The belt motor of a robot's sideways axis sits at the left end of an aluminium beam and needs a mount. Take the beam's end, its centre line and the front face of its web as datum. The motor comes from behind with its face level with the web's front; its axis is 3 mm inside the end, its pilot 38.1 mm, and its 5 mm flange has plain 5.1 mm holes on a 47.14 mm square. The web is cut away for the first 32 mm. In front, the pulley starts 6 mm from the web, and guide blocks pass at 4.5 mm wherever they are over 25 mm from the centre line. Rails begin at 34.5 mm, and a wall stands 26 mm beyond the end. The belt pulls with 200 N, 11.5 mm before the web. 200 a year.

The guide blocks pass at 4.5 mm, so the plate can be 4 mm thick and every screw in front must be countersunk. It lies on the web's front and bridges the cut-out, held by four M4 screws on the solid part.

The belt bends it with 200 × 9.5 = 1,900 N mm. The pull lifts it off the web, so it bends over the 38 mm from the nearest screws to the motor's axis, where a 66 mm wide steel plate tilts by about 0.001 rad. Aluminium would tilt three times as far.

Steel also suits the motor's screws. They come from behind through the plain flange, and have only the plate's 4 mm to thread into.

A 38.2 mm bore centres the motor. The outline is 92.5 × 66 mm with 6 mm corners, which leaves 1.5 mm to each rail and 0.5 mm to the end wall. I mill it from flat C45 and blacken it.

The part in FreeCAD (millimetres):

```python
"""X motor plate. The origin is at the beam's middle, 372 mm right of its left end, on the centre line and the web's front face; -y is to the front."""

import FreeCAD as App
import Part
from FreeCAD import Vector

BACK = Vector(0, 1, 0)
BOTH = (-1, 1)

BIG_MOTOR = dict(pitch=47.14, pilot=38.1)  # NEMA 23: plain holes through a flange
X_MOTOR = -369
X_PLATE_T = 4
CLEARANCE = {2: 2.4, 2.9: 3.4, 3: 3.4, 4: 4.5, 4.2: 4.8, 5: 5.5, 6: 6.6, 8: 9}


def motor_holes(motor):
    return [(X_MOTOR + sx * motor["pitch"] / 2, sz * motor["pitch"] / 2) for sx in BOTH for sz in BOTH]


X_MOTOR_SCREWS = motor_holes(BIG_MOTOR)  # ISO4762 M4x10
X_PLATE_SCREWS = [(x, s * 22) for x in (-331, -313) for s in BOTH]  # ISO10642 M4x10


def block(x, y, z, r):
    """A block between three pairs of faces; its edges along y have the radius r."""
    box = Part.makeBox(x[1] - x[0], y[1] - y[0], z[1] - z[0], Vector(x[0], y[0], z[0]))
    edges = [e for e in box.Edges if abs(e.BoundBox.YLength - (y[1] - y[0])) < 0.01]
    return box.makeFillet(r, edges)


def bores(places, d):
    """A cylinder right through the plate at each point (x, z)."""
    return [Part.makeCylinder(d / 2, X_PLATE_T + 2, Vector(x, -X_PLATE_T - 1, z), BACK) for x, z in places]


def cones(places, d):
    """A 90 degree countersink, d across at the plate's front face."""
    return [Part.makeCone(d / 2, 0, d / 2, Vector(x, -X_PLATE_T, z), BACK) for x, z in places]


plate = block((X_MOTOR - 28.5, -305), (-X_PLATE_T, 0), (-33, 33), 6)
holes = bores([(X_MOTOR, 0)], BIG_MOTOR["pilot"] + 0.1)
holes += bores(X_MOTOR_SCREWS, 4)
holes += bores(X_PLATE_SCREWS, CLEARANCE[4])
holes += cones(X_PLATE_SCREWS, 2.25 * 4)
for hole in holes:
    plate = plate.cut(hole)

result = plate
Part.show(result)
```
